First link of a small SCARA arm, between two vertical joints 240 mm apart. Heights count from the first joint's hub face.
- First joint: hub 54 mm across, facing up at 0. Eight M4 screws on a 45 mm circle.
- Second joint: an equal hub facing down at 33.5, same screws. Its bearing, 95 mm across, hangs above from 37.5.
- Each joint's screws need 10 mm of material under their heads.
- A fixed dome stands over the first joint at 42.
- End stops, first joint: fixed pads 20 mm wide, radius 48.5 to 61.5, height −15 to −5, pushing with 4.6 kN, or about 6.3 kN with 5 kg at full stretch.
- End stops, second joint: this link carries two such pads for ±141°, at radius 55.5 to 68.5, under 3.2 kN, or 4.4 kN with 5 kg. The second link's underside is at 51; a lug under it reaches down to 38.5 and touches a pad when their middles are 18° apart, 0.5° beyond the 141°.
- Load: 5 kg at 175 mm beyond the second joint, and a second link of about 8 kg.
- Four a year, indoors. Low inertia and little sag matter.

At four a year a casting pattern does not pay, so the link is milled from a 6061 block, top first, then underside.

It is a 40 mm deep beam, 80 mm wide with round ends of 104 mm. Pockets from below leave a 5 mm top (4 mm inside the skirt's bore), 5 mm walls and a middle rib. The full load bends the first joint with about 48 N m. Over a section of 145,000 mm⁴ that is under 9 MPa, so stiffness governs, not strength.

Each hub sits in a 54 mm recess, one below and one above, and counterbores leave the 10 mm under the screw heads.

The first joint's stop lug is milled in one piece with the underside. It stands on a solid bridge between the pockets, and 6.3 kN bends its root with about 70 MPa. Around the second joint a skirt bored to 98 mm clears the bearing, and the lug growing from it backs both pads.

The part in FreeCAD (millimetres):

```python
"""Link 1. Heights count from the foot of the arm's base: the first joint's hub face, 0 in the brief, lies at z = 189."""

import math
import FreeCAD as App
import Part
from FreeCAD import Vector

LINK_1 = 240
J2_SWING = 141
CLEAR = {3: 3.4, 4: 4.5, 5: 5.5, 6: 6.6, 8: 9}  # ISO 273 clearance holes
SINK = {3: 6.5, 4: 8, 6: 11}  # counterbores
EDGE_BREAK = 0.4
CENTRE = [(0, 0)]
Z_AXIS = Vector(0, 0, 1)


def polar(radius, angle, at=(0, 0)):
    return at[0] + radius * math.cos(math.radians(angle)), at[1] + radius * math.sin(math.radians(angle))


def bolt_circle(diameter, count, start=0, at=(0, 0)):
    return [polar(diameter / 2, start + 360 * k / count, at) for k in range(count)]


def both(value, about=0):
    return about - value, about + value


def bore(diameter, low, high, at=CENTRE):
    """Round cutters from low to high."""
    return [Part.makeCylinder(diameter / 2, high - low, Vector(x, y, low)) for x, y in at]


def upright(solid):
    return [e for e in solid.Edges if e.BoundBox.ZLength > 0.1]


def layer(face, low, high, radius=0):
    """Extrudes a face from low to high; a radius rounds all its corners."""
    solid = face.translated(Vector(0, 0, low)).extrude(Vector(0, 0, high - low))
    return solid.makeFillet(radius, upright(solid)) if radius else solid


def path(*stops):
    """A face within the stops; a pair of points is an arc through the first to the second."""
    edges = []
    here = stops[0]
    for stop in stops[1:]:
        if isinstance(stop[0], tuple):
            edges.append(Part.Arc(Vector(*here, 0), Vector(*stop[0], 0), Vector(*stop[1], 0)).toShape())
            here = stop[1]
        else:
            edges.append(Part.LineSegment(Vector(*here, 0), Vector(*stop, 0)).toShape())
            here = stop
    if math.dist(here, stops[0]) > 1e-6:
        edges.append(Part.LineSegment(Vector(*here, 0), Vector(*stops[0], 0)).toShape())
    return Part.Face(Part.Wire(edges))


def box(xs, ys):
    return path((xs[0], ys[0]), (xs[1], ys[0]), (xs[1], ys[1]), (xs[0], ys[1]))


def sector(inner, outer, middle, half):
    start, end = both(half, middle)
    return path(polar(inner, start), polar(outer, start), (polar(outer, middle), polar(outer, end)), polar(inner, end), (polar(inner, middle), polar(inner, start)))


RING_OD = 95
RING_W = 15
RING_INNER_PCD = 45
RING_INNER = bolt_circle(RING_INNER_PCD, 8, 22.5)
HUB_D, HUB_T = 54, 4
J1_SEAT = 170
J2_SEAT = 241.5
STOP_RING = (48.5, 61.5)
STOP_PAD = (20, 10)
STRIKER_H = 10.5
STRIKER_HALF = 19  # from the middle of the lug to the middle of a pad that it touches
J2_STOP_RING = (55.5, 68.5)
J2_STRIKER_HALF = 18
J2_FREE = 0.5
J2_LUG_ROOT = 3.3
J2_STOP_HALF = 180 - J2_SWING - J2_FREE - J2_STRIKER_HALF
LINK_1_Z, LINK_1_W, LINK_1_R, LINK_1_RIM = (186, 226), 80, 52, 237
LINK_1_POCKETS, LINK_1_WEB = [(66, 124), (129, 187)], 5  # it is ribbed underneath; top, walls and ribs are this thick, but the top is 1 thinner inside the skirt's bore
LINK_1_HUB, LINK_1_CELLS, POCKET_R = 32, 6, 7
LINK_1_GRIP = 10  # under the heads of its joint screws


def pad_side(radius, half):
    """The angle at which a circle meets the near side of a pad whose middle lies at half."""
    return half - math.degrees(math.asin(STOP_PAD[0] / 2 / radius))


def between_pads(half, ring=STOP_RING):
    """The part of a stop ring between two pads whose middles lie half degrees to each side of x."""
    inner, outer = ring
    a, b = pad_side(inner, half), pad_side(outer, half)
    return path(polar(inner, -a), polar(outer, -b), ((outer, 0), polar(outer, b)), polar(inner, a), ((inner, 0), polar(inner, -a)))


J1_FACE, J2_FACE, SKIRT_BORE = J1_SEAT + RING_W + HUB_T, J2_SEAT - RING_W - HUB_T, RING_OD + 3


def link_1_pockets():
    side, rib, step = LINK_1_W / 2 - LINK_1_WEB, LINK_1_WEB / 2, 360 / LINK_1_CELLS
    cell = sector(LINK_1_HUB, LINK_1_R - LINK_1_WEB, step / 2, step / 2 - 3.5)
    cells = [cell.rotated(Vector(0, 0, 0), Z_AXIS, k * step).translated(Vector(x, 0, 0)) for x in (0, LINK_1) for k in range(LINK_1_CELLS)]
    return [box(xs, ys) for xs in LINK_1_POCKETS for ys in ((-side, -rib), (rib, side))] + cells


def link_1_skirt(low, high):
    """The skirt round the second joint's bearing, with its stop lug."""
    inner, outer = LINK_1_R, J2_STOP_RING[1] + 1
    a, b = pad_side(inner, J2_STOP_HALF), pad_side(outer, J2_STOP_HALF)
    plan = path(polar(inner, -a), polar(outer, -b), ((outer, 0), polar(outer, b)), polar(inner, a), ((-inner, 0), polar(inner, -a)))
    skirt = layer(plan, low, high)
    for distance, radius in ((outer, 0.5), (inner, J2_LUG_ROOT)):
        corners = [e for e in upright(skirt) if abs(math.hypot(e.CenterOfMass.x, e.CenterOfMass.y) - distance) < 0.01]
        skirt = skirt.makeFillet(radius, corners)
    return skirt.rotated(Vector(0, 0, 0), Z_AXIS, 180).translated(Vector(LINK_1, 0, 0))


LINK_1_SQUARE = LINK_1 - 45  # the top edge's chamfer runs out here, short of the skirt

low, top = LINK_1_Z
end = [(LINK_1, 0)]
end_ring = [(LINK_1 + x, y) for x, y in RING_INNER]

# two round ends joined by a straight bar
side = LINK_1_W / 2
neck = math.sqrt(LINK_1_R**2 - side**2)
plan = path((neck, side), ((-LINK_1_R, 0), (neck, -side)), (LINK_1 - neck, -side), ((LINK_1 + LINK_1_R, 0), (LINK_1 - neck, side)))
body = layer(plan, low, top, 30)
link = body.makeChamfer(EDGE_BREAK, [e for e in body.Edges if e.BoundBox.ZLength < 0.1])
square = body.common(Part.makeBox(200, 200, 1, Vector(LINK_1_SQUARE, -100, top - 1)))
link = link.fuse(square).removeSplitter()
link = link.fuse(link_1_skirt(top, LINK_1_RIM)).removeSplitter()

cutters = bore(SKIRT_BORE, top - 1, LINK_1_RIM, end)
cutters += bore(HUB_D, J2_FACE, top, end)
cutters += bore(HUB_D, low, J1_FACE)
cutters += bore(CLEAR[4], low, top, RING_INNER + end_ring)
cutters += bore(SINK[4], J1_FACE + LINK_1_GRIP, top, RING_INNER)
cutters += bore(SINK[4], low, J2_FACE - LINK_1_GRIP, end_ring)
cutters += [layer(pocket, low, top - LINK_1_WEB, POCKET_R) for pocket in link_1_pockets()]
for cutter in cutters:
    link = link.cut(cutter)

link = link.fuse(layer(between_pads(STRIKER_HALF), low - STRIKER_H, low, 0.5)).removeSplitter()

result = link
Part.show(result)
```
